Design the rear end cap of a stepper motor, 50,000 a year. It locates the rotor lengthwise and carries the position encoder. Measure rearward from the stator's end face, with up as 90°.

- Stator: 34 mm H5 bore, 56.4 mm square with hollow corners. Air gap 0.07 mm.
- Bearing 10 × 26 × 8 mm, back face at 9.7 mm, 35 N of rearward preload. It may move forward 0.1 mm at most. Its inner ring (15.1 mm outside) must be backed from behind while the shaft is pressed in.
- Tie screws M3, tips at 7.5 mm, at x 15.9, y 24.8 mm and every 90°.
- Winding board 49.2 mm across, with a 36.4 mm hole; pins reach 8.5 mm. Four motor leads leave upward.
- Encoder board: underside at 14.5 mm, M2.5 screws on a 42 mm circle at 0, 180 and 270°.
- Encoder cover: seats at 12 mm, M2.5 screws at x −16.1, y 24.8 mm and every 90°, entering 6 mm.
- Cable hood on top: M2.5 screws at 4.5 mm, 12.3 mm either side, entering 3.4 mm.

Two things must be exact here: the bearing's axis and the encoder board's height. The rest can stay as cast, so I choose die-cast A380, painted and then machined only at seats and threads.

The 26.01 mm pocket and the 33.99 mm spigot are turned in one chucking, coaxial within 0.022 mm. The pocket's floor at 9.7 mm takes the preload. A groove 27.2 mm across and 1.3 mm wide holds a 1.2 mm circlip ahead of the bearing, which leaves the permitted 0.1 mm at nominal widths only. The bearing may be 0.12 mm narrower and the circlip 0.06 mm thinner, so without shims the bearing could move 0.28 mm, 0.18 mm too far. I therefore have the play measured at assembly, and 0.1 mm shim rings, 19 × 26 mm, a stock size, put between bearing and circlip until no more than 0.1 mm is left; two bring 0.28 mm down to 0.08 mm. A 15 mm hole through the floor admits a sleeve to back the inner ring.

The coil room is 9.5 mm deep, 1 mm beyond the pins, and leaves a 2.5 mm back wall. An 18 mm window through back and top lets the leads out; that is why no post stands at the top. The three encoder posts are cast with 0.4 mm of stock and milled to 2.5 mm together, so the board lies level.

The model, in CadQuery:

```python
"""Rear cap."""

from math import cos, pi, radians, tan
import cadquery as cq

CAST_DRAFT = 1.5
CORE_DRAFT = 3
CAST_R = 0.8
STOCK = 0.4  # on cast faces that are machined
FRAME = 56.4
HALF = FRAME / 2
FLUTE, FLUTE_R, FLUTE_EDGE_R = 19, 4.5, 2.5
REAR_L = 12
TIE_SIDE, COVER_SIDE, SCREW_OUT = 15.9, 16.1, 24.8
M3, M2_5 = 3, 2.5
M2_5_CORE = 2.05
SPIGOT_UNDERCUT = 0.2
UNDERCUT_SLOPE = 3
BEARING_OD = 26
BEARING_W = 8
POCKET_D = BEARING_OD + 0.01  # the middle of H7
RELIEF_D, RELIEF_DEPTH = 20, 0.5  # clears the inner ring
SPIGOT_D = 33.99
SPIGOT_H = 1.5
EDGE = 0.3
WELL = 25.6
WELL_R = 1.5
CAP_WALL = 2.5
REAR_POCKET_DEPTH = 9.7
REAR_HOLE = 15  # passes the sleeve that backs the inner ring while the shaft is pressed in
CLIP_GROOVE_D = 27.2
CLIP_GROOVE_W = 1.3  # shim rings between bearing and circlip take up play beyond 0.1
WINDOW_W, WINDOW_SILL, WINDOW_FROM = 18, 18.5, 6.5  # for the motor leads
POST_D, POST_H, POST_CIRCLE = 6, 2.5, 42
POSTS = [(POST_CIRCLE / 2, 0), (-POST_CIRCLE / 2, 0), (0, -POST_CIRCLE / 2)]
COVER_TAP_DEPTH, COVER_DRILL_DEPTH, HOOD_TAP_DEPTH = 7.5, 9, 6
POLES = 8
HOOD_SCREW_X = 4.5
HOOD_SCREW_Y = 12.3
HOOD_HOLES = [(HOOD_SCREW_X, y) for y in (-HOOD_SCREW_Y, HOOD_SCREW_Y)]


def quarter_turns(x, y):
    """The point and its copies at every 90 degrees about the axis."""
    return [(x, y), (-y, x), (-x, -y), (y, -x)]


TIE_HOLES = quarter_turns(TIE_SIDE, SCREW_OUT)
COVER_HOLES = quarter_turns(-COVER_SIDE, SCREW_OUT)


def drafted(section, start, end, angle):
    """A section at z = start, drawn out to z = end; it narrows on the way by the draft angle."""
    return cq.Workplane("XY", origin=(0, 0, start)).placeSketch(section).extrude(end - start, taper=angle)


def outline():
    """The square with fluted corners that caps, stator and cover share."""
    a, b = HALF, FLUTE
    points = [(a, -b), (a, b), (b, b), (b, a), (-b, a), (-b, b),
              (-a, b), (-a, -b), (-b, -b), (-b, -a), (b, -a), (b, -b), (a, -b)]
    inner = cq.selectors.BoxSelector((-b - 1, -b - 1, -1), (b + 1, b + 1, 1))
    return (
        cq.Sketch()
        .polygon(points)
        .vertices(inner).fillet(FLUTE_R)
        .reset()
        .vertices("<X or >X or <Y or >Y").fillet(FLUTE_EDGE_R)
        .reset()
    )


def bearing_boss(depth):
    return drafted(cq.Sketch().circle(SPIGOT_D / 2 + STOCK), -SPIGOT_H, depth, -CAST_DRAFT)


def cap_core(well_depth):
    """The well for the coil ends, cast into a cap whose stator face is z = 0, around the bearing boss."""
    well = (
        cq.Sketch()
        .regularPolygon(WELL / cos(pi / POLES), POLES, 180 / POLES)
        .vertices().fillet(WELL_R)
        .reset()
    )
    return (
        drafted(well, -STOCK, well_depth, CORE_DRAFT)
        .cut(bearing_boss(well_depth))
        .edges(">Z").fillet(CAST_R)
    )


def undercut(radius, z):
    """(radius, z) from the sunken root of a spigot out to the face at z = 0."""
    return [(radius, z), (radius + abs(z) / tan(radians(UNDERCUT_SLOPE)), 0)]


def turned_seat(depth, shaft_hole):
    """What the lathe takes from a cap's inner side: stator face at z = 0, spigot, bearing pocket, shaft hole."""
    spigot, pocket, hole, top = SPIGOT_D / 2, POCKET_D / 2, shaft_hole / 2, -SPIGOT_H
    points = [
        (0, 2 * top), (0, 2 * depth), (hole, 2 * depth), (hole, depth + RELIEF_DEPTH),
        (RELIEF_D / 2, depth + RELIEF_DEPTH), (RELIEF_D / 2, depth), (pocket, depth),
        (pocket, top + EDGE), (pocket + EDGE, top), (spigot - EDGE, top), (spigot, top + EDGE),
        *undercut(spigot, SPIGOT_UNDERCUT), (FRAME, 0), (FRAME, 2 * top),
    ]
    return cq.Workplane("XZ").polyline(points).close().revolve(360, (0, 0, 0), (0, 1, 0))


def lead_window():
    """The opening through the rear cap's back and top."""
    window = (
        cq.Sketch()
        .push([(0, HALF)])
        .rect(WINDOW_W, 2 * (HALF - WINDOW_SILL))
        .reset()
        .vertices().fillet(WELL_R)
        .reset()
    )
    return drafted(window, WINDOW_FROM, REAR_L + POST_H, -CORE_DRAFT)


def rear_cap_casting():
    posts = (
        cq.Workplane("XY", origin=(0, 0, REAR_L))
        .pushPoints(POSTS)
        .circle(POST_D / 2)
        .extrude(POST_H, taper=CORE_DRAFT)
    )
    return (
        drafted(outline(), -STOCK, REAR_L, CAST_DRAFT)
        .edges(">Z").chamfer(EDGE)
        .union(bearing_boss(0))
        .cut(cap_core(REAR_L - CAP_WALL))
        .union(posts)
        .cut(lead_window())
    )


clip_groove = (
    cq.Workplane("XY", origin=(0, 0, REAR_POCKET_DEPTH - BEARING_W - CLIP_GROOVE_W))
    .circle(CLIP_GROOVE_D / 2)
    .extrude(CLIP_GROOVE_W)
)

back = cq.Workplane("XY", origin=(0, 0, REAR_L))
post_tops = cq.Workplane("XY", origin=(0, 0, REAR_L + POST_H))
hood_side = cq.Workplane("ZX", origin=(0, HALF, 0))

cap = rear_cap_casting().cut(turned_seat(REAR_POCKET_DEPTH, REAR_HOLE)).cut(clip_groove)
cap = cap.copyWorkplane(back).pushPoints(TIE_HOLES).hole(M3)
cap = cap.copyWorkplane(post_tops).pushPoints(POSTS).hole(M2_5)
cap = cap.copyWorkplane(back).pushPoints(COVER_HOLES).hole(M2_5, COVER_TAP_DEPTH)
cap = cap.copyWorkplane(back).pushPoints(COVER_HOLES).hole(M2_5_CORE, COVER_DRILL_DEPTH)
cap = cap.copyWorkplane(hood_side).pushPoints(HOOD_HOLES).hole(M2_5, HOOD_TAP_DEPTH)

result = cap
```
